On the flank of a reception robot that is on the right of a visitor who faces it, a decorative panel must hide two round openings and still let sound and air through, 100 a year. From the centre of the larger opening, 74 mm across with a loudspeaker of 68 mm clear width behind it, the smaller air opening of 40 mm lies 25 mm forward and 153 mm down; the flank is flat plastic from 100 mm ahead of that centre to 70 mm behind it, and from 280 mm below to 180 mm above. Visitors brush against the panel and staff wipe it, no fastener may show, and it should suggest an arm.

A flat flank needs only a flat panel. It is cut from 3 mm ABS sheet, which bonds to the flank and takes paint. A router is used because the outer edge gets a 2 mm radius, which a laser can't cut and which passing sleeves and cloths slide over.

The outline is a leaf, about 430 × 150 mm: a chain of tangent arcs from a point at the bottom, up the front edge, over the top and down the back. It covers both openings with a margin for glue all round.

- **Over the loudspeaker:** 127 holes of 3 mm, one in the middle and 6, 12, 18, 24, 30 and 36 on circles of 10.6, 21.2, 32, 42.6, 53.2 and 64 mm. The outermost end at 33.5 mm radius, just inside the 34 mm that is clear behind, and at least 2.3 mm of ABS stays between neighbours. They open 898 of 3,630 mm², or 25%, and the mass of the air in them takes about 2 dB off the voice at 4 kHz. A sparser pattern of 25 such holes opens only 177 mm², or 5%, and takes about 7 dB at 2 kHz and 13 dB at 4 kHz, which muffles speech.
- **Over the air opening:** 25 holes of 2 mm, one in the middle and the others on circles of 18 and 36 mm, ending at 19 mm radius inside the 20 mm opening.

The model, in build123d:

```python
"""Right leaf, seen from outside: x points to the robot's rear, y up and z out of the flank, which is at z = 0. The larger opening's centre is at x = 9, y = 782."""

import math
from functools import cache
from build123d import *

def sin(degrees):
    return math.sin(math.radians(degrees))


def cos(degrees):
    return math.cos(math.radians(degrees))


def circle_of(count, diameter, x=0, y=0, start=0):
    """Points spread evenly on a circle about x, y."""
    return [(x + diameter / 2 * cos(start + 360 * k / count), y + diameter / 2 * sin(start + 360 * k / count)) for k in range(count)]


LEAF_T, LEAF_R = 3, 2
LEAF_TIP, LEAF_EDGE = (-24, 520), [(-76, 666), (-71, 826), (-16, 943), (39, 940), (71, 826)]  # up the front, over the top and down the back
GRILLE_AT, GRILLE_HOLE, GRILLE_RINGS = (9, 782), 3, ((6, 10.6), (12, 21.2), (18, 32), (24, 42.6), (30, 53.2), (36, 64))  # holes, circle; a quarter of the area is open, for clear speech
VENT_AT, VENT_HOLE, VENT_RINGS = (-16, 629), 2, ((8, 18), (16, 36))


def corner_at(corners, point):
    return corners.sort_by_distance((*point, 0))[0]


def pierce(plane, points, diameter, depth, above=2):
    """Holes square to a plane, from a little above it to depth below it, in the part being built."""
    with Locations(plane), Locations(*[(x, y, above) for x, y in points]):
        Cylinder(diameter / 2, depth + above, align=(Align.CENTER, Align.CENTER, Align.MAX), mode=Mode.SUBTRACT)


def rings_of(rings, x=0, y=0):
    """The holes over an opening: one in the middle, and circles of them round it."""
    return [(x, y), *(point for count, diameter in rings for point in circle_of(count, diameter, x, y, 180 / count))]


def leaf_outline(side):
    """Seen from outside: a chain of arcs from the tip up the front edge, over the top and down the back."""
    points = [(side * y, z) for y, z in (LEAF_TIP, *LEAF_EDGE, LEAF_TIP)]
    with BuildSketch() as leaf:
        with BuildLine():
            arc = ThreePointArc(*points[:3])
            for point in points[3:]:
                arc = TangentArc(arc @ 1, point, tangent=arc % 1)
        make_face()
        fillet(corner_at(leaf.vertices(), points[0]), LEAF_R + 1)
    return leaf.sketch


def leaf_holes(side):
    return [(rings_of(GRILLE_RINGS, side * GRILLE_AT[0], GRILLE_AT[1]), GRILLE_HOLE), (rings_of(VENT_RINGS, side * VENT_AT[0], VENT_AT[1]), VENT_HOLE)]


@cache
def make_right_leaf():
    with BuildPart() as leaf:
        extrude(leaf_outline(1), LEAF_T, dir=(0, 0, 1))
        fillet(leaf.faces().sort_by(Axis.Z)[-1].edges(), LEAF_R)
        for points, diameter in leaf_holes(1):
            pierce(Plane.XY.offset(LEAF_T), points, diameter, LEAF_T)
    return leaf.part


result = make_right_leaf()
```
